Needed: the left side cover of a drone body, 1,000 a year, to keep grass out and carry a light. Coordinates in mm: x outward from the centre plane, y toward the tail, z up.

- Screws: M2 into a metal boss at y -98, z 25.5, face x 18.5; a 2.2 mm tapping screw into the tail at y 57.5, z 24, where the tail's face is at x 16.4 and slopes inward by 14 degrees toward the rear.
- The deck's edge is at x 18.5, z 42 to 44. Posts under it reach x 14.5.
- Two 25 mm battery straps pass under the deck and pull the cover inward and up.
- A 46 mm square circuit board is centred at y -21, z 22.
- A light board, 48 x 8.2 x 0.8 mm, shines outward beside it.
- Arm clamps pass out below z 17, with screw heads to z 19.2 at y -71.4 and 15.4. Motor wires leave there too.
- A USB-C plug, 12 x 6.5 mm, enters at y -71.75, z 30.8.
- Warm air leaves near the tail.
- Between and beyond the arms the cover reaches down to the floor plate, whose top is at z 6.

A thin shell with many openings and a visible face suits a PC-ABS moulding. The wall is 2 mm. Most openings and edges are drafted by 1 degree so that a plain two-part mould releases them.

The main face is at x 20.5, but beside the circuit board it bulges to x 26. Less the wall and the light board, that leaves 23.2 mm from the centre plane, against the 23 mm the board needs; the tape behind the light board takes part of that gap, so the fit must be tried on the first mouldings. The bulge has a 40 x 4.4 mm light window and a rebate for a lens.

The strap slots are 39 and 35.5 mm long at their upper edge. Above them a rail lies against the deck's edge and takes the inward pull. A ledge reaches 3.8 mm under the deck and takes the upward pull, staying 0.2 mm clear of the posts.

The lower edge steps over the arm clamps and arches to z 21.3 and 22 over the screw heads. A 12.5 x 7 mm window admits the USB plug, and a 2 x 10 mm slot near the tail lets air out.

The model, in CadQuery:

```python
"""Left panel."""

import math
import cadquery as cq

M2_CLEAR = 2.2
TAPPING_CLEAR = 2.4
DRAFT = 1
BOTTOM_T, ARM_T, MIDDLE_T, TOP_T, PAD_T = 3, 8, 3, 2, 3
BAY_H = 25
BOTTOM_Z = PAD_T
ARM_Z = BOTTOM_Z + BOTTOM_T
MIDDLE_Z = ARM_Z + ARM_T
FLOOR_Z = MIDDLE_Z + MIDDLE_T
TOP_Z = FLOOR_Z + BAY_H
DECK_Z = TOP_Z + TOP_T
STACK_Y = -21
POST_X = 12
POST_D = 5
CHEEK_X = 13.5
WEB_T = 2
PANEL_SCREW = (-98, 25.5)
PANEL_X, PANEL_WALL, PANEL_PLAY = 20.5, 2, 0.2
PANEL_LIP_X, PANEL_TOP = CHEEK_X + WEB_T + PANEL_PLAY, TOP_Z - PANEL_PLAY
RAIL_Z = DECK_Z - 0.4
RAIL = [(49, PANEL_TOP), (47.5, RAIL_Z), (-82, RAIL_Z), (-83.5, PANEL_TOP)]  # it lies against the top plate's edge, which takes the straps' inward pull
PANEL_KNEE, PANEL_BROW_Y, PANEL_CHIN_Y, NOSE_SLOPE = (-109, 26), -93.5, -90.2, 35
PANEL_TURN_Y, PANEL_END_Y, TAIL_SLOPE = 49.5, 61.5, 14
OVER_EAR, OVER_ARM = FLOOR_Z + 0.2, MIDDLE_Z + 0.2
PANEL_EDGE = [(-96.4, ARM_Z), (-80, ARM_Z), (-80, OVER_EAR), (-75, 21.3), (-56, 21.3), (-48, OVER_EAR), (-43, OVER_EAR), (-43, ARM_Z),
              (-1.5, ARM_Z), (-1.5, OVER_EAR), (5.5, OVER_EAR), (10.5, 22), (18.5, 22), (24.8, OVER_EAR), (24.8, OVER_ARM), (45, OVER_ARM), (45, ARM_Z),
              (PANEL_END_Y, ARM_Z), (PANEL_END_Y, PANEL_TOP), *RAIL, (-99.9, PANEL_TOP), (-106, 35.5), (-104.4, 34.6), (-113, 26), (-102, 14.4), (-103.5, 13.5)]
LENS_Y, LENS_Z, BULGE_X = STACK_Y, 24.6, 26
BULGE_HALF = [(24.5, -6.2), (30.8, 0), (24.5, 6.2)]
PANEL_SWELLS = [  # height, top face, and how far each flank runs out
    (22, [(-99.5, 18.2), (-82.5, 0), (-40, 0), (-40, 32.7), (-46.5, 32.7), (-53.5, 25.7), (-77.5, 25.7), (-85, 18.2)], [0.6] * 8),  # sill
    (24.6, [(-81.5, 18.2), (-38, 18.2), (-38, 24.7), (-74.7, 24.7)], [0.6] * 4),  # hood over the front motor wires
    (25.6, [(-46.5, 17.4), (1.5, 17.4), (1.5, 24), (-46.5, 24)], [19, 0.3, 0.3, 0.3]),  # skirt
    (23.5, [(-2, 18.2), (27, 18.2), (19.5, 24.7), (-2, 24.7)], [0.6] * 4),  # hood over the rear motor wires
    (BULGE_X, [(LENS_Y + s * y, LENS_Z + s * z) for s in (1, -1) for y, z in BULGE_HALF], [0.3, 3, 3.2, 3, 0.3, 0.3]),  # light bulge: room for a speed controller 46 mm square
    (23, [(20, 30), (25.5, 24.7), (41.5, 24.7), (47, 30), (41.5, 35.3), (25.5, 35.3)], [1.4] * 6),  # badge
]
LENS_HALF = [(23, -4.5), (27.5, 0), (23, 4.5)]
LENS_PLAY = 0.3
REBATE_T = 1
LIGHT_WINDOW, LIGHT_WINDOW_AT = (40, 4.4), 3.4  # the lamps and the lead's joints stand in it
BADGE_AT, BADGE_HALF, BADGE_DEPTH = (33.5, 30), [(3.3, -3.8), (7, 0), (3.3, 3.8)], 0.5
BADGE_GILL = [(5.6, -3.3), (7.6, -3.3), (10.8, 0), (7.6, 3.3), (5.6, 3.3), (8.8, 0)]
STRAP_Z, USB_AT, USB_WINDOW, OUTLET_Y, OUTLET_Z = (38.6, 40.8), (-71.75, 30.8), (12.5, 7), (55.5, 57.5), (29, 39)
PANEL_OPENINGS = [*[[(a + 2.5, STRAP_Z[0]), (b - 2.5, STRAP_Z[0]), (b, STRAP_Z[1]), (a, STRAP_Z[1])] for a, b in ((-40, -1), (10, 45.5))],  # for 25 mm straps
                  [(USB_AT[0] + a * USB_WINDOW[0] / 2, USB_AT[1] + b * USB_WINDOW[1] / 2) for a, b in ((-1, -1), (1, -1), (1, 1), (-1, 1))],  # for a USB-C plug
                  [(OUTLET_Y[a], OUTLET_Z[b]) for a, b in ((0, 0), (1, 0), (1, 1), (0, 1))]]  # air outlet
PANEL_GROOVE, GROOVE_DEPTH = [(-51, 39.8), (-46.2, 34.6), (-44.4, 34.6), (-49.2, 39.8)], 0.6
LEDGE_Y, LEDGE_T, LEDGE_X = (-52, 48), PANEL_TOP - STRAP_Z[1], POST_X + POST_D / 2 + PANEL_PLAY  # it hooks under the top plate, which takes the straps' upward pull
CLIP_AT, CLIP_RIB, CLIP_GAP = (13.5, 30), (4, 1.2, 2.5), 1.2  # two ribs that grip the light lead
TAIL_SCREW, TAIL_SPOT_X, SPOT_D = (57.5, 24), 17.8, 4.8
LIGHT_BOARD = (48, 8.2, 0.8)
LIGHT_PEG_AT = -20.5
LIGHT_PEG_D = 1.8
LIGHT_X = BULGE_X - PANEL_WALL - LIGHT_BOARD[2]


def both_sides(half):
    """Corners of an outline that is symmetric about x = 0."""
    return [*half, *[(-x, y) for x, y in reversed(half) if x]]


def moved(points, x, y):
    return [(p[0] + x, p[1] + y) for p in points]


def grown(points, by):
    """Corners of a counter-clockwise outline whose sides are moved outward, all alike or each by its own distance."""
    by = by if isinstance(by, list) else [by] * len(points)
    sides = [(cq.Vector(*b, 0) - cq.Vector(*a, 0)).normalized() for a, b in zip(points, [*points[1:], points[0]])]
    corners = []
    for k, p in enumerate(points):
        before, after = sides[k - 1], sides[k]
        turn = before.cross(after).z
        at = cq.Vector(*p, 0) + (before * by[k] - after * by[k - 1]) * (1 / turn)
        corners.append((at.x, at.y))
    return corners


def frustum(low, z0, high, z1):
    """A solid with flat flanks between two outlines."""
    wires = [cq.Wire.makePolygon([cq.Vector(*p, z) for p in points], close=True) for points, z in ((low, z0), (high, z1))]
    return cq.Solid.makeLoft(wires, True)


def drafted(points, z0, z1, sign=1):
    """A prism that narrows upward (sign 1) or widens upward (sign -1) by the mould's draft."""
    return frustum(points, z0, grown(points, -sign * (z1 - z0) * math.tan(math.radians(DRAFT))), z1)


def panel_form(wall):
    """All that lies behind the panel's outer face, or behind a face that is wall further in."""
    knee = cq.Vector(*PANEL_KNEE, PANEL_X)
    tail = math.radians(TAIL_SLOPE)
    facets = [
        (cq.Vector(0, 0, PANEL_X), cq.Vector(0, 0, 1)),
        (cq.Vector(PANEL_TURN_Y, 0, PANEL_X), cq.Vector(math.sin(tail), 0, math.cos(tail))),
    ]
    for end in (cq.Vector(PANEL_BROW_Y, TOP_Z, PANEL_X), cq.Vector(PANEL_CHIN_Y, ARM_Z, PANEL_X)):
        slope = cq.Vector(-1, 0, -math.tan(math.radians(NOSE_SLOPE)))
        facets.append((knee, (end - knee).cross(slope) * math.copysign(1, end.y - knee.y)))
    form = cq.Workplane("XY").box(300, 160, 80)
    for origin, normal in facets:
        form = form.cut(cq.Workplane(cq.Plane(origin, normal=normal)).workplane(offset=-wall).rect(900, 900).extrude(400))
    for height, face, runs in PANEL_SWELLS:
        rise = height - PANEL_X
        inset = [wall * math.tan(math.atan2(rise, run) / 2) for run in runs]
        foot = grown(face, [run * (rise + 0.2) / rise - i for run, i in zip(runs, inset)])
        form = form.union(frustum(foot, PANEL_X - 0.2 - wall, grown(face, [-i for i in inset]), height - wall))
    return form.union(cq.Workplane("XY", origin=(0, 0, PANEL_LIP_X)).rect(300, 160).extrude(-40))


def make_left_panel():
    """It lies flat: its x, y and z are the frame's y, z and x."""
    through = (PANEL_LIP_X, BULGE_X + 1)
    lean = (through[1] - through[0]) * math.tan(math.radians(DRAFT))
    gate_side = PANEL_EDGE.index(RAIL[1])
    top_edge = grown(PANEL_EDGE, [0 if k == gate_side else -lean for k in range(len(PANEL_EDGE))])
    panel = (
        cq.Workplane(obj=frustum(PANEL_EDGE, through[0], top_edge, through[1]))
        .intersect(panel_form(0))
        .cut(panel_form(PANEL_WALL))
    )
    panel = panel.union(
        cq.Workplane("XY", origin=(LENS_Y + LIGHT_PEG_AT, LENS_Z, LIGHT_X)).circle(LIGHT_PEG_D / 2).extrude(LIGHT_BOARD[2])
    )
    panel = (
        panel.cut(drafted(PANEL_GROOVE, PANEL_X - GROOVE_DEPTH, PANEL_X, -1))
        .cut(drafted(grown(moved(both_sides(LENS_HALF), LENS_Y, LENS_Z), LENS_PLAY), BULGE_X - REBATE_T, through[1], -1))
        .cut(drafted(moved(both_sides(BADGE_HALF), *BADGE_AT), PANEL_SWELLS[-1][0] - BADGE_DEPTH, through[1], -1))
    )
    gills = [moved([(side * y, z) for y, z in BADGE_GILL[::side]], *BADGE_AT) for side in (1, -1)]
    for opening in (*PANEL_OPENINGS, *gills):
        panel = panel.cut(drafted(opening, *through, -1))
    inside = PANEL_X - PANEL_WALL
    ledge = [(LEDGE_Y[0], PANEL_TOP - LEDGE_T), (LEDGE_Y[1], PANEL_TOP - LEDGE_T), (LEDGE_Y[1], PANEL_TOP), (LEDGE_Y[0], PANEL_TOP)]
    panel = panel.union(frustum(grown(ledge, -(inside - LEDGE_X) * math.tan(math.radians(DRAFT))), LEDGE_X, ledge, inside))
    panel = panel.union(
        cq.Workplane("XY", origin=(*CLIP_AT, inside))
        .rarray(1, CLIP_GAP + CLIP_RIB[1], 1, 2)
        .rect(*CLIP_RIB[:2])
        .extrude(-CLIP_RIB[2])
    )
    panel = panel.cut(
        cq.Workplane("XY", origin=(LENS_Y + LIGHT_WINDOW_AT, LENS_Z, BULGE_X)).rect(*LIGHT_WINDOW).extrude(-PANEL_WALL)
    )
    return (
        panel.copyWorkplane(cq.Workplane("XY", origin=(0, 0, through[1])))
        .pushPoints([PANEL_SCREW])
        .hole(M2_CLEAR)
        .copyWorkplane(cq.Workplane("XY", origin=(0, 0, PANEL_X)))
        .pushPoints([TAIL_SCREW])
        .cboreHole(TAPPING_CLEAR, SPOT_D, PANEL_X - TAIL_SPOT_X)
    )


result = make_left_panel()
```
